- One phase of a three-phase drone motor, joined in delta with two others. Datum: the core's lower face and axis.
- Core: 36 teeth, 3.3 mm wide and 18.5 high over their coating. Wire room runs from radius 31.75 to 40.05. Neighbouring coils share each slot.
- This phase owns six pairs of neighbouring teeth, 10° apart, the first at 95° and 105°, then every 60°. The two teeth of a pair are wound in opposite senses, and the order swaps from pair to pair.
- Links between pairs, with insulation, stay within 1.7 mm below the core, between radius 30 and 32.5.
- Ends go down through the deck under the motor to 20 mm below the core, at x = -0.64, y = 33.5 and at x = 9, y = 34.1. Each lies beside an end of another phase, 1.28 away.
- Motor constant: 110 rpm/V; 42 poles, 76 µWb each, winding factor 0.933.
- Motor current 28 A steady, 60 A in bursts, in moving air.
- 1,500 a year.

Speed per volt fixes the turns. Twelve coils of five turns give 60 × 0.933 × 76 µWb × 21 × 0.955 = 0.085 V s/rad, or 112 rpm/V; four turns would give 140 and six 93.

The conductor is enamelled copper, six strands of 0.5 side by side, reckoned as a 1.2 round of the same section. Real strands need more room than that, so a first winding has to prove the fit. The first turn lies at radius 33.4, where coils in the same slot still clear each other by 0.08. Half a pitch nearer the root they would touch. Turns follow at 1.28 and end 0.3 short of the tooth shoes.

The phase is wound on the core in one length of about 3.3 m, so there is no joint inside the motor. Between the teeth of a pair the wire arches under the coils. Between pairs it runs at radius 31.2, 0.85 below the core, with the strands laid flat in two nested rows of three under polyimide tape 0.06 thick, wound half-lapped before the next pair is wound. A 1.6 mm sleeve of 1.2 bore won't go over the real strands: with enamel they are about 0.55 each, and six bunch to 1.65. The taped link is 1.3 high and 2.2 wide, so it lies between radius 30.1 and 32.3, and from 0.2 to 1.5 below the core. Centred on radius 31 it would leave its room by 0.1. Two bends of radius 1.1 bring the wire in from the first turn; bends of 1.2 would need 2.4, and there is 2.28. The program draws the link's copper as the same 1.2 round, on the flat link's centre line, and leaves out the tape. In delta the phase carries 0.47 of the motor current: 13 A steady, or 11 A/mm², which needs the air stream.

The part in FreeCAD (millimetres):

```python
"""Phase winding A."""

import FreeCAD as App
import Part
from FreeCAD import Vector
from math import asin, atan2, cos, degrees, hypot, radians, sin, sqrt

BREAK = 0.3
POD_H = 31
RIM_GAP = 0.2
MOUNT_H = 20
RED_H = 7.5
FLOOR_T = 1.5
STACK_H = 18
SLOTS = 36
EPOXY = 0.25
TOOTH_W = 2.8
WIRE_D = 1.2  # six strands of 0.5 in hand, drawn as one wire of their section
TURNS, TURN_PITCH, FIRST_TURN_R, VARNISH = 5, 1.28, 33.4, 0.03
CROSSOVER_DROP, KINK_R = 0.5, 1.1  # from one coil to its neighbour the wire arches under the coil's head
LINK_R = 31.2  # centre line of the flat link, 2.2 wide and 1.3 high over its tape
LINK_DROPS = {"A": 0.85, "B": 2.55, "C": 4.25}
TAIL_DROP = 4.25
TAIL_BOW = 2
CORNER_PITCH = 9
SPLICE_L = 14
WINDING = "AabBCcaABbcC" * 3
FIRST_TOOTH = 95
ROTOR_GAP = 0.5
TUBE_Z = POD_H + RIM_GAP + MOUNT_H / 2
BASE_Z = TUBE_Z + MOUNT_H / 2
STACK_FOOT = RED_H + ROTOR_GAP
SEAT_FOOT, CORE_H = STACK_FOOT - EPOXY, STACK_H + 2 * EPOXY
CORE_Z = BASE_Z + SEAT_FOOT
COIL_Y = TOOTH_W / 2 + EPOXY + VARNISH + WIRE_D / 2
LINK_LEAD = degrees(asin(KINK_R / (LINK_R + KINK_R)))
PORT_Y = hypot(FIRST_TURN_R, COIL_Y)
SPLICE_Z = BASE_Z + FLOOR_T + BREAK - SPLICE_L


def polar(r, angle, across=0):
    a = radians(angle)
    return r * cos(a) - across * sin(a), r * sin(a) + across * cos(a)


def tooth_angle(tooth):
    return FIRST_TOOTH + tooth * 360 / SLOTS


def raised(point, z):
    return Vector(point.x, point.y, z)


def angle_of(point):
    return degrees(atan2(point.y, point.x))


def bends(points, r):
    """Where a wire through these points begins and ends the bend at each inner one."""
    found = []
    for before, here, after in zip(points, points[1:], points[2:]):
        back, on = (before - here).normalize(), (after - here).normalize()
        reach = r * sqrt((1 + back.dot(on)) / (1 - back.dot(on)))
        found += [here + back * reach, here + on * reach]
    return found


def phase_coils(phase):
    """The legs of a phase's twelve coils, as they are wound: out along one tooth, and back the other way round along its neighbour."""
    teeth, coils = [k for k in range(SLOTS) if WINDING[k].upper() == phase], []
    radii = [FIRST_TURN_R + k * TURN_PITCH / 2 for k in range(2 * TURNS)]
    for n, tooth in enumerate(teeth):
        side = -COIL_Y if WINDING[tooth] == WINDING[teeth[0]] else COIL_Y
        coils.append([Vector(*polar(r, tooth_angle(tooth), side * (-1) ** k), 0) for k, r in enumerate(radii[::(-1) ** n])])
    return coils


def link_end(leg, z, side):
    """From a leg down to the link's level, inward, and onto the link's circle."""
    inward = Vector(*polar((LINK_R + KINK_R) * cos(radians(LINK_LEAD)), angle_of(leg)), z)
    return [*bends([raised(leg, CORE_H), raised(leg, z), inward], KINK_R), inward, Vector(*polar(LINK_R, angle_of(leg) + side * LINK_LEAD), z)]


def tail(leg):
    """From a phase's first or last leg to its corner of the delta, and down through the deck; the farthest go round the nearer ones."""
    end = SPLICE_Z - CORE_Z
    if abs(leg.x) < WIRE_D:
        return [raised(leg, end)]
    side, far = leg.x / abs(leg.x), abs(leg.x) > 2 * CORNER_PITCH
    corner = Vector(side * CORNER_PITCH, PORT_Y + (TURN_PITCH if far else -TURN_PITCH) / 2, 0)
    bow = [Vector(*polar(PORT_Y + TAIL_BOW, 90 - side * 2.5 * 360 / SLOTS), 0)] if far else []
    run = [raised(point, -TAIL_DROP) for point in (leg, *bow, corner)]
    return [*bends([leg, *run, raised(corner, end)], KINK_R), raised(corner, end)]


def winding_way(phase):
    """The ends of the straights and bends of one unbroken phase; it starts upward."""
    coils, level = phase_coils(phase), -LINK_DROPS[phase]
    points = tail(coils[0][0])[::-1]
    for n, (legs, following) in enumerate(zip(coils, [*coils[1:], None])):
        for k, pair in enumerate(zip(legs, legs[1:])):
            points += [raised(leg, 0 if k % 2 else CORE_H) for leg in pair]
        if not following:
            points += tail(legs[-1])
        elif n % 2:
            points += link_end(legs[-1], level, 1) + link_end(following[0], level, -1)[::-1]
        else:
            points += [raised(leg, -CROSSOVER_DROP) for leg in (legs[-1], following[0])]
    return points


def winding_path(phase):
    points, heading = winding_way(phase), Vector(0, 0, 1)
    edges = []
    for a, b in zip(points, points[1:]):
        chord = (b - a).normalize()
        along = chord.dot(heading)
        if along > 0.9999:
            edges.append(Part.LineSegment(a, b).toShape())
            heading = chord
        else:
            # an arc that leaves a along the heading and ends at b
            middle = a + (heading + chord) * ((b - a).Length / 2 / (1 + along))
            edges.append(Part.Arc(a, middle, b).toShape())
            heading = (chord * (2 * along) - heading).normalize()
    return Part.Wire(edges)


phase = "A"

section = Part.Wire([Part.makeCircle(WIRE_D / 2, winding_way(phase)[0], Vector(0, 0, 1))])
winding = winding_path(phase).makePipeShell([section], True, False)

result = winding
Part.show(result)
```
